The arm on top of a model servo turns the shaft's swing into the stroke of a pushrod of 1.2 mm wire. For 45 degrees each way the user wants a choice of strokes, from 10 mm or less to 14 mm or more, and must be able to place the pushrod on any side. The shaft has a 25-tooth spline, 5.9 mm over the tips and 5.3 mm at the roots, 3.7 mm long. An M2.5 x 5 screw with a 5.4 mm head goes into its end, where the thread is 4.5 mm deep. Round the shaft, the case ends 0.2 mm below the spline's foot. Stall torque is 0.45 N m, and 50,000 a year are needed.

Strokes of 8.5, 12.0 and 15.6 mm come from holes at 6, 8.5 and 11 mm. I put them on four arms. Since 25 teeth don't divide by four, moving to the next arm also shifts neutral by 3.6 degrees, a useful fine setting.

Stall at the outer hole is 0.45 / 0.011 = 41 N. Where the arm leaves the hub it is 5.7 mm wide and 1.5 mm thick, so bending is 41 x 7 / 8.1 = 35 MPa. Acetal takes that and slides well on wire. It is moulded with the spline in it, so nothing is cut afterwards.

The arms taper by 7.5 degrees a side toward the tip, as the moment does. The holes are 1.25 mm. The hub is 8 mm across and starts 0.1 mm above the spline's foot, clear of the case. A web above the spline takes the screw head, and a rim braced by four small ribs surrounds it.

The part in CadQuery (millimetres):

```python
"""Horn. z = 0 is the hub's underside, 0.1 above the spline's foot; SPLINE_Z, HORN_Z and HORN_SEAT_Z are heights in the whole servo."""

from math import cos, pi, radians, sin, tan
import cadquery as cq

LEAD_IN = 0.3
SMALL_LEAD_IN = 0.15
END_PLAY = 0.05
SPLINE_Z = 31.0
SPLINE_TEETH, SPLINE_D, SPLINE_ROOT_D, SPLINE_LAND, SPLINE_L = 25, 5.9, 5.3, 0.1, 3.7  # 25T servo spline, a push fit in the horn
HORN_Z = 31.1
HUB_D = 8.0
HUB_H = 3.1
ARM_T = 1.5
ARM_TIP_R, ARM_TAPER, ARM_BLEND = 1.9, 7.5, 1.5
HORN_HOLE_D, HORN_HOLE_RADII = 1.25, (6.0, 8.5, 11.0)
RIM_D, RIM_BORE, RIM_H, RIM_BLEND, RIM_RIB_W, RIM_RIB_R = 6.8, 5.8, 1.0, 0.2, 0.5, 4.3
HORN_SEAT_Z = 36.0
HORN_CLEAR_D = 2.7


def polar(radius, angle):
    return radius * cos(angle), radius * sin(angle)


def spline_points():
    """Corners of the 25T spline, with a tooth on +x."""
    step = 2 * pi / SPLINE_TEETH
    corners = [(SPLINE_D, -SPLINE_LAND), (SPLINE_D, SPLINE_LAND), (SPLINE_ROOT_D, 0.5 - SPLINE_LAND), (SPLINE_ROOT_D, 0.5 + SPLINE_LAND)]
    return [polar(d / 2, (k + share) * step) for k in range(SPLINE_TEETH) for d, share in corners]


def blended_boss(d, z, height, blend, angle):
    """A round boss that stands on z, with draft and a blend at its foot."""
    r, sunk = d / 2, z - blend
    section = (
        cq.Sketch()
        .polygon([(0, sunk), (r + 1.5 * blend, sunk), (r + 1.5 * blend, z), (r, z), (r - height * tan(radians(angle)), z + height), (0, z + height), (0, sunk)])
        .vertices(cq.selectors.NearestToPointSelector((r, z, 0)))
        .fillet(blend)
    )
    return cq.Workplane("XZ").placeSketch(section).revolve(360, (0, 0, 0), (0, 1, 0))


def horn_socket():
    """The room for the 25T spline in the horn's hub."""
    lead = cq.Solid.makeCone(SPLINE_D / 2 + SMALL_LEAD_IN, SPLINE_D / 2 + SMALL_LEAD_IN - 2 * LEAD_IN, 2 * LEAD_IN)
    return (
        cq.Workplane("XY")
        .polyline(spline_points())
        .close()
        .extrude(SPLINE_Z + SPLINE_L - HORN_Z)
        .union(cq.Workplane(obj=lead))
    )


top, reach, taper = HUB_H + ARM_T, HORN_HOLE_RADII[-1], radians(ARM_TAPER)
shoulder = (reach + ARM_TIP_R * sin(taper), ARM_TIP_R * cos(taper))
root = shoulder[1] + shoulder[0] * tan(taper)
crotch = root / (1 + tan(taper))  # where the flanks of two arms meet

# Four arms, outlined one after the other
arm = [(shoulder[0], -shoulder[1]), (reach + ARM_TIP_R, 0), shoulder, (crotch, crotch)]
outline = cq.Workplane("XY").moveTo(crotch, -crotch)
for k in range(4):
    c, s = polar(1, k * pi / 2)
    start, tip, end, corner = [(x * c - y * s, x * s + y * c) for x, y in arm]
    outline = outline.lineTo(*start).threePointArc(tip, end).lineTo(*corner)
cross = (
    cq.Sketch()
    .face(outline.close().val())
    .vertices(cq.selectors.BoxSelector((-root, -root, -1), (root, root, 1)))
    .fillet(ARM_BLEND)
)

horn = cq.Workplane("XY").workplane(offset=HUB_H).placeSketch(cross).extrude(ARM_T, taper=1)
hub = cq.Solid.makeCone(HUB_D / 2 - END_PLAY, HUB_D / 2, HUB_H)
horn = horn.union(cq.Workplane(obj=hub))

# Rim round the screw head, braced between the arms
horn = horn.union(blended_boss(RIM_D, top, RIM_H, RIM_BLEND, 5))
rib = (
    cq.Workplane("XZ")
    .polyline([(RIM_BORE / 2, top), (RIM_RIB_R, top), (RIM_BORE / 2, top + RIM_H)])
    .close()
    .extrude(RIM_RIB_W / 2, both=True)
)
for k in range(4):
    horn = horn.union(rib.rotate((0, 0, 0), (0, 0, 1), 45 + 90 * k))

seat = HORN_SEAT_Z - HORN_Z
horn = horn.cut(cq.Workplane("XY").workplane(offset=seat).circle(RIM_BORE / 2).extrude(top + RIM_H - seat))
horn = horn.cut(horn_socket())

holes = cq.Workplane("XY").circle(HORN_CLEAR_D / 2)
for radius in HORN_HOLE_RADII:
    holes = holes.polarArray(radius, 0, 360, 4).circle(HORN_HOLE_D / 2)
horn = horn.cut(holes.extrude(top + RIM_H))

result = horn
```
